- Rear half of a mains outlet: houses two pin contacts and an earth spring, all loaded from the front.
- Datum: outlet axis, z = 0 at the panel's front face, z forward.
- Panel: back at z = -1.2, hole 43.4 mm, notches 3.4 wide out to radius 23.2 at 0°, 120° and 240° from +x.
- Front half: 42.6 mm body down to z = -16, key 3 wide to radius 23 and z = -5 toward +x. Four prongs under it, 2 x 5.6 mm at x = ±5 and ±14, reach to z = -19.6 and keep the pin contacts down. Its 3 mm thread-forming screw ends at z = -24.
- Pin contacts: at x = ±9.5, 11.4 x 6 mm, undersides at z = -38.3. A 6.35 mm tab leaves each sideways, to y = 13 at +x and y = -13 at -x.
- Earth spring: strip 35 mm long in y, 5.2 wide at most, underside at z = -17.2, free to bow 0.4 mm. Its tab passes down at x = -5.6, y = 11.
- Room: 51 mm across, back to z = -43.8, where the relay board's receptacles begin.
- 54 N forward on the screw. 24,000 yearly.

Everything drops in from the front, so every cavity opens that way and the mould needs no slides. The material is flame-retardant polycarbonate, since it holds live metal.

A skirt with a 43.4 mm bore and 1.8 mm wall bears on the panel's back and passes the screw's pull into it. Two pegs, 1 mm high, sit in the panel's notches and stop it from turning. The floor lies at z = -16.2, 0.2 mm under the front half, so that the panel is clamped first.

Each contact has a cell of 12.4 x 7 mm with 1.6 mm walls. A 7.35 mm slot runs down its side, so the contact goes in with its tab on. The earth spring lies in a groove 1 mm deep, which leaves the 0.4 mm it needs to bow, and its tab goes through a slot in the 2.4 mm floor. The centre boss is 6 mm across with a 2.6 mm pilot hole; the screw holds in 6.8 mm of it.

The part in OpenSCAD (millimetres):

```openscad
// Socket base.

$fn = 96;

T = 1.2;
GAP = 0.2;
RIM_D = 48;
RIM_H = 3.5;
PANEL_HOLE = 43.4;
WELL_DEPTH = 17.5;
PIN_PITCH = 19;
EARTH_SLOT_R = 18.2;
WALL = 1.8;
FLOOR = 2;
DRAFT = 0.75;
ROOT = 0.5;
WELL_Z = RIM_H - WELL_DEPTH;
SEAT_Z = WELL_Z - FLOOR;  // the cup's underside
BASE_Z = SEAT_Z - 0.2;  // the base's floor stands off, so that the screw clamps the panel first
BASE_FLOOR = 2.4;
// the cup's key and the base's two pegs stand in three notches of the panel
KEY_W = 3;
KEY_R = 23;
KEY_L = 5;
PEG = [1.2, 1];
// the base
SKIRT_BORE = PANEL_HOLE;
BOSS_H = 10;
PILOT_D = 2.6;
CELL = [12.4, 7];
CELL_Z = -38.3;
CELL_WALL = 1.6;
STRIP = 0.8;
PIN_W = 6;
EARTH_W = 4;
PAD = 5.2;
GROOVE_Z = SEAT_Z - STRIP - 0.4;
TAB_W = 6.35;
TAB_H = 10;
PIN_TAB = PIN_W / 2 + TAB_H;  // stands flat out of the contact's side, so that the cell's wall takes the push
TAIL_X = 11;
TAIL_R = 2.4;
NECK = 0.8;
TAIL_Y = EARTH_W / 2 + NECK + TAIL_R + STRIP / 2;

start = EARTH_W / 2 + NECK;
end = TAIL_Y + STRIP / 2 + GAP;
eps = 0.01;

// The drafted shapes narrow upwards from z = 0; their roots reach eps below it.
module rounded(width, height, radius, depth) {
    hull()
        for (x = [-1, 1], y = [-1, 1])
            translate([x * (width / 2 - radius), y * (height / 2 - radius), -eps])
                cylinder(h = depth + eps, r1 = radius, r2 = radius - depth * tan(DRAFT));
}

module block(width, height, depth, draft = DRAFT) {
    inset = 2 * depth * tan(draft);
    translate([0, 0, -eps])
        linear_extrude(depth + eps, scale = [1 - inset / width, 1 - inset / height])
            square([width, height], center = true);
}

// A drafted disc with its narrow end's edge filleted.
module bowl(radius, depth, fillet, root = 0) {
    steps = 12;
    centre = radius - (depth - fillet) * tan(DRAFT) - fillet / cos(DRAFT);
    rotate_extrude($fn = 192)
        polygon(concat(
            [[0, -root], [radius, -root]],
            [for (i = [0 : steps])
                let (a = DRAFT + (90 - DRAFT) * i / steps)
                [centre + fillet * cos(a), depth - fillet + fillet * sin(a)]],
            [[0, depth]]
        ));
}

// The body in both cells: neutral with its tab up, live with its tab down.
module in_cells() {
    for (a = [0, 180])
        rotate(a)
            translate([PIN_PITCH / 2, 0, 0])
                children();
}

// What the base leaves free for a pin contact and, through its side, for the tab.
module cell_room() {
    translate([0, 0, BASE_Z])
        mirror([0, 0, 1]) {
            rounded(CELL[0], CELL[1], ROOT, BASE_Z - CELL_Z);
            translate([0, (PIN_TAB + 0.6) / 2, 0])
                block(TAB_W + 1, PIN_TAB + 0.6, BASE_Z - CELL_Z);
        }
}

module skirt() {
    translate([0, 0, -T])  // the skirt bears on the back of the panel
        mirror([0, 0, 1])
            bowl(SKIRT_BORE / 2 + WALL, BASE_FLOOR - BASE_Z - T, WALL);
}

module bore() {
    translate([0, 0, -T])
        mirror([0, 0, 1])
            bowl(SKIRT_BORE / 2, -BASE_Z - T, ROOT, eps);
}

module cell() {
    translate([0, 0, BASE_Z])
        mirror([0, 0, 1])
            rounded(CELL[0] + 2 * CELL_WALL, CELL[1] + 2 * CELL_WALL,
                    CELL_WALL + ROOT, BASE_Z - CELL_Z + CELL_WALL);
}

// the screw's boss
module boss() {
    translate([0, 0, BASE_Z - BOSS_H])
        cylinder(h = BOSS_H + eps, r1 = 3 - BOSS_H * tan(DRAFT), r2 = 3);
}

module notch() {
    translate([RIM_D / 2, 0, -T])
        mirror([0, 0, 1])
            block(RIM_D, KEY_W + 2 * GAP, KEY_L);
}

module pegs() {
    for (a = [120, 240])
        rotate(a)
            translate([KEY_R - PEG[0] / 2, 0, -T])
                block(PEG[0], KEY_W, PEG[1], 2);
}

// the earth spring's groove, and the way for its tab
module groove() {
    translate([-PAD / 2 - GAP, -EARTH_SLOT_R, GROOVE_Z])
        cube([PAD + 2 * GAP, 2 * EARTH_SLOT_R, BASE_Z - GROOVE_Z + eps]);
}

module pilot() {
    translate([0, 0, BASE_Z - BOSS_H - eps])
        cylinder(h = BOSS_H + 2 * eps, d = PILOT_D);
}

module tab_way() {
    // runs eps into the groove beside it
    translate([-end, TAIL_X - TAB_W / 2 - GAP, BASE_Z - BASE_FLOOR - eps])
        cube([end - start + eps, TAB_W + 2 * GAP, BASE_FLOOR + 2 * eps]);
}

module base() {
    difference() {
        union() {
            skirt();
            in_cells() cell();
            boss();
            pegs();
        }
        bore();
        notch();
        in_cells() cell_room();
        groove();
        pilot();
        tab_way();
    }
}

base();
```
